A 150 g camera has to be held at the top of a robot's mast, and cooled. It gives off 3 W inside a closed plastic hood, in full sun at 30 °C, and its case may reach 60 °C. The aluminium mast is the only place for the heat to go.

Datum: top edge of the mast's front face. The mast is a 30 mm square tube with 2 mm walls, painted black. The hood covers its top 58 mm.

The camera's flat back is 29 mm wide and 42 mm long. It runs from a point 16.5 mm forward and 15.6 mm up to a point 4.2 mm forward and 55.7 mm up, so it leans 17°. It has two M3 threads, 5 mm deep, on its centre line, 14 and 36 mm from its lower end. The lens points down.

The machine shakes: allow five times the weight. We build 12 a year.

Heat decides this part. It should be a short, thick piece of aluminium with no joint that blocks the flow, so I mill it from 6061-T6 and weld it to the mast.

The arm is 20 mm wide, 8 mm thick behind the camera and 10 mm or more between there and the foot. Taken as 8 mm throughout, over about 45 mm from the middle of the camera to the mast, 3 W raise it by 3 × 0.045 / (167 × 0.00016) = 5 K. That leaves 25 K of the 30 K allowance for the mast. In still air it sheds about 10 W/m²K, so as a long fin it warms by 3 / √(10 × 0.12 × 200 × 0.000224) = 13 K, and the 48 mm from the middle of the foot to the hood's lower end add 3 × 0.048 / (200 × 0.000224) = 3 K. With the arm that makes 21 K, or 51 °C in the shade.

Full sun is too much for it on a black mast. Some 650 W/m² on one side add 0.95 × 650 × 0.03 / (10 × 0.12) = 15 K, so the case would reach about 66 °C, 6 K over its limit. This mount needs a white mast, so I ask the mast's designer to change the paint from black to white before any is built: white takes up about 0.3 of the sun instead of 0.95, which adds 5 K and gives 56 °C. That is close, so it has to be tested in full sun and still air. The mount is welded on before coating and gets the same white.

The seat follows the camera's back over its full 42 mm, at the same 17°. It is masked during coating and gets thermal paste, because paint would insulate it. Two 3.4 mm holes let M3 screws in from behind.

The foot covers the top 20 mm of the mast's front face, enough for a weld all round. Shaking gives 7 N, which an 8 mm arm does not notice.

The part in FreeCAD (millimetres):

```python
"""Camera mount. Welded to the mast's front and to be painted white with it, all but the seat. The camera is screwed to its bare seat on thermal paste, so the mast is its cooling fin: 3 W raise its case by about 21 K in still air, and full sun adds about 5 K once the mast is white, but 15 K while it is black.
The origin lies on the mast's axis, 58 below its top; y runs to the rear and z up the mast."""

import FreeCAD as App
import Part
from FreeCAD import Vector

CLEAR = {3: 3.4, 4: 4.5, 5: 5.5, 6: 6.6, 8: 9, 10: 11}  # ISO 273 clearance holes
MAST = 30
MAST_WALL = 2
MAST_L = 918
HOOD_Z = 860
HOOD_TILT = 17
HOOD_MOUTH = (0, -60, 30)
CAMERA = 29
CAMERA_L = 42
CAMERA_Z = 50
MOUNT_W = 20
MOUNT_T = 8
MOUNT_FOOT = 20
CAMERA_SCREW_Z = (14, 36)

EGG = App.Placement(Vector(*HOOD_MOUTH), App.Rotation(Vector(1, 0, 0), -HOOD_TILT))  # the camera looks down its -z


def on_egg(y, z):
    return EGG.multVec(Vector(0, y, z))


def fillet_corner(shape, corner, radius):
    """Round the edge along x whose middle is at the corner."""
    edge = min(shape.Edges, key=lambda e: e.CenterOfMass.distanceToPoint(corner))
    return shape.makeFillet(radius, [edge])


seat, back, top, face, end = CAMERA / 2, CAMERA / 2 + MOUNT_T, CAMERA_Z + CAMERA_L, -MAST / 2, MAST_L - HOOD_Z
bend = on_egg(back, CAMERA_Z + 6)
back_top = on_egg(back, top)
toe = Vector(0, face - 3 * MAST_WALL, end - MOUNT_FOOT)

points = [Vector(0, face, end - MOUNT_FOOT), Vector(0, face, end), bend, back_top,
          on_egg(seat, top), on_egg(seat, CAMERA_Z), toe]
outline = Part.Face(Part.makePolygon(points + points[:1]))
mount = outline.translated(Vector(-MOUNT_W / 2, 0, 0)).extrude(Vector(MOUNT_W, 0, 0))

for corner, radius in ((bend, 8), (back_top, 2), (toe, 2)):
    mount = fillet_corner(mount, corner, radius)

along = EGG.Rotation.multVec(Vector(0, -1, 0))
for z in CAMERA_SCREW_Z:
    mount = mount.cut(Part.makeCylinder(CLEAR[3] / 2, MOUNT_T + 2, on_egg(back + 1, CAMERA_Z + z), along))

result = mount
Part.show(result)
```
